On the room side of a glass-door lock, where hands reach for the turn knob, a cast plate needs a clean cover that matches the 115 x 73 mm outline of the cover opposite, centred on (8, 0) from the cylinder's axis (X toward the door's edge, Y up). The plate is D-shaped, 71.6 mm high from X -48 to 63.5; its edge is 7 mm tall and its ribs reach 10.2 mm from the face next to the glass, which lies 1.5 mm beyond that face and must stay 1 mm clear of metal. A profile cylinder (17 mm round, 10 mm web to X -24.5) passes out through it, and M3 dog-point screws in the plate end at Y = ±36.5, at X 50.5 above and -3 below, 4.5 mm from the plate's glass-side face. Yearly need: 30,000.

Hands brush this cover, so it has no open seams: it is one drawn shell of 0.6 mm 304 stainless, trimmed, pierced and brushed.

At 115 x 73 mm outside it matches its opposite number and leaves 0.1 mm above and below the plate. The depth of 11 mm puts the inner face on the plate's ribs and the rim 0.2 mm past the plate, which is 1.3 mm from the glass.

The two ends roll into the face with a 5.5 mm radius, which the plate's low edge leaves room for. The other corners are 1.8 mm. That is tight for an 11 mm draw and has to be proved in the tool.

The cylinder's opening, with 0.3 mm of play, is pierced after drawing so that the draw cannot pull it out of shape. Two 3.2 mm square windows, 4.7 mm from the rim, fit round the ends of the screws and keep the cover on.

CAD program (FreeCAD, mm):

```python
"""Shallow cover, drawn from its outer face (Z = 0) toward the glass. X is the brief's; Y runs down, opposite to the brief's."""

import math

import FreeCAD as App
import Part
from FreeCAD import Vector

LENGTH = 115
HEIGHT = 73
SHALLOW = 11
EDGE = 65.5  # from the cylinder's axis to the bolt end
MIDDLE = EDGE - LENGTH / 2
SHEET = 0.8
DRAWN = 0.6
END_R = 5.5
DRAWN_R = 1.8  # corners of the drawn shells
GRUB_X, GRUB_FROM_RIM, GRUB_WINDOW, WINDOW_R = EDGE - 15, 4.7, 3.2, 0.8
GRUBS = [(GRUB_X, 1), (-3, -1)]  # X and side of a cover's two screws, staggered so that it cannot rock
ROUND_D = 17
WEB_W = 10
PROFILE_L = 33
OPENING_PLAY = 0.3
WEB_END = ROUND_D / 2 - PROFILE_L


def along_y(edge):
    return abs(edge.tangentAt(edge.FirstParameter).y) > 0.99


def profile(depth, play=0):
    """The cylinder's outline, or an opening for it."""
    round_r = ROUND_D / 2 + play
    web_r = WEB_W / 2 + play
    neck_x = -math.sqrt(round_r**2 - web_r**2)
    end_x = WEB_END + WEB_W / 2
    neck_low, neck_high = Vector(neck_x, -web_r, 0), Vector(neck_x, web_r, 0)
    end_low, end_high = Vector(end_x, -web_r, 0), Vector(end_x, web_r, 0)
    outline = Part.Wire([
        Part.Arc(neck_low, Vector(round_r, 0, 0), neck_high).toShape(),
        Part.LineSegment(neck_high, end_high).toShape(),
        Part.Arc(end_high, Vector(WEB_END - play, 0, 0), end_low).toShape(),
        Part.LineSegment(end_low, neck_low).toShape(),
    ])
    return Part.Face(outline).extrude(Vector(0, 0, depth))


def window(x, side):
    corner = Vector(
        x - GRUB_WINDOW / 2,
        -side * HEIGHT / 2 - 2 * SHEET,
        SHALLOW - GRUB_FROM_RIM - GRUB_WINDOW / 2,
    )
    box = Part.makeBox(GRUB_WINDOW, 4 * SHEET, GRUB_WINDOW, corner)
    return box.makeFillet(WINDOW_R, [e for e in box.Edges if along_y(e)])


def rounded_box(x, length, height, depth, inset=0):
    """The outside of a drawn shell, face down, or its inside."""
    box = Part.makeBox(
        length - 2 * inset,
        height - 2 * inset,
        depth - inset,
        Vector(x - length / 2 + inset, -height / 2 + inset, inset),
    )
    ends = [e for e in box.Edges if along_y(e) and e.CenterOfMass.z < depth / 2]
    box = box.makeFillet(END_R - inset, ends)
    sides = [e for e in box.Edges if not along_y(e) and e.CenterOfMass.z < depth - 0.01]
    return box.makeFillet(DRAWN_R - inset, sides)


def drawn_shell(*sizes):
    return (
        rounded_box(*sizes)
        .cut(rounded_box(*sizes, DRAWN))
        .cut(profile(DRAWN, OPENING_PLAY))
    )


cover = drawn_shell(MIDDLE, LENGTH, HEIGHT, SHALLOW)
for x, side in GRUBS:
    cover = cover.cut(window(x, side))

result = cover
Part.show(result)
```
